- Job: tie the two long sides of a mobile robot's box frame together. Some of these rails also carry the robot arm.
- It fits between two flat faces 700 mm apart, on side members 40 mm high or, at the frame's corners, on upright posts 40 mm wide and 200 mm high.
- M5 screws come through those members along its axis, 10 mm off both centre lines. At the frame's corners two lie side by side, above or below the middle; elsewhere two lie on a diagonal. Their tips reach 10.2 mm past the joint.
- Panels, floor and arm plate are screwed to it, at places that will change over the robot's life.
- Worst load: 0.5 kN downward at each of two points, 74 mm either side of mid-length.
- Outdoors, dry, some dust.
- 8 a year.

Places that will change call for slots rather than drilled holes, so this is a length of 40 x 40 slotted profile in 6063-T6, sawn to 700 mm. Each face has two slots, 10 mm either side of its middle, with 5.2 mm mouths for M5 slot nuts.

The section's four cores lie at 10 mm from both centre lines, just where the screws arrive. I tap all four M5 at both ends, 14 mm deep for the 10.2 mm that enters. That way one rail serves the corners, where screws lie side by side, and the middle, where they lie on a diagonal. Nothing else is machined.

The arm's load bends it with 0.5 kN x 276 mm = 138 N m. The hollow section has about 4,360 mm³ of modulus, so the stress is 32 MPa, low for this alloy. It sags about 1 mm if the ends are taken as hinges.

The model, in build123d:

```python
"""Cross rail."""

import math
from build123d import *

FRAME_W = 780
PROFILE, SLOT_AT, SLOT_GAP, SLOT_LIP, SLOT_DEEP, CORE_D = 40, 10, 5.2, 1.8, 6.7, 4.2
SLOT_ROOM, SLOT_SIDE, SLOT_FLOOR = 10.6, 3.7, 5  # width under the lips, depth of its upright sides, width of the floor
PROFILE_VOID = [(18.2, 3), (15.6, 3), (12.2, 6.3), (7.3, 6.3)]  # an eighth of the hollow
CROSS_RAIL = FRAME_W - 2 * PROFILE
KEY_HOLE, CORE_THREAD = 4.5, 14  # the frame's screws lie with their heads in a slot, and a key reaches them through the profile
DOWN = (Align.CENTER, Align.CENTER, Align.MAX)
FLIP = Rot(180, 0, 0)


def corners(pitch, at=(0, 0)):
    return [(at[0] + i * pitch[0] / 2, at[1] + j * pitch[1] / 2) for i in (-1, 1) for j in (-1, 1)]


def on(z, points, turn=Location()):
    return [Pos(x, y, z) * turn for x, y in points]


def outline(points, plane=Plane.XY):
    with BuildSketch(plane) as sketch:
        with BuildLine():
            Polyline(*points, close=True)
        make_face()
    return sketch.sketch


def drill(places, d, depth):
    with Locations(*places):
        Cylinder(d / 2, depth, align=DOWN, mode=Mode.SUBTRACT)


def holes(points, d):
    with Locations(*points):
        Circle(d / 2, mode=Mode.SUBTRACT)


def quarters(points):
    return [p for k in range(4) for p in [(round(x * math.cos(k * math.pi / 2) - y * math.sin(k * math.pi / 2), 3), round(x * math.sin(k * math.pi / 2) + y * math.cos(k * math.pi / 2), 3)) for x, y in points]]


def profile_outline():
    face = PROFILE / 2
    half = [(face, SLOT_GAP / 2), (face - SLOT_LIP, SLOT_GAP / 2), (face - SLOT_LIP, SLOT_ROOM / 2), (face - SLOT_SIDE, SLOT_ROOM / 2), (face - SLOT_DEEP, SLOT_FLOOR / 2)]
    slot = [(x, -y) for x, y in half] + half[::-1]
    return quarters([(face, 1 - face), *[(x, y + at) for at in (-SLOT_AT, SLOT_AT) for x, y in slot], (face, face - 1)])


def profile_void():
    return quarters([(x, -y) for x, y in PROFILE_VOID[::-1]] + PROFILE_VOID)


CORES = corners((2 * SLOT_AT, 2 * SLOT_AT))


def profile_section():
    with BuildSketch() as sketch:
        add(outline(profile_outline()))
        add(outline(profile_void()), mode=Mode.SUBTRACT)
        holes(CORES, CORE_D)
    return sketch.sketch


def rail_ends(length):
    return on(length / 2, CORES) + on(-length / 2, CORES, FLIP)


length = CROSS_RAIL
tapped = True
key_holes = ()

with BuildPart() as rail:
    extrude(profile_section(), length / 2, dir=(0, 0, 1), both=True)
    if tapped:
        drill(rail_ends(length), 5, CORE_THREAD)
    if key_holes:
        drill(key_holes, KEY_HOLE, PROFILE)

result = rail.part
```
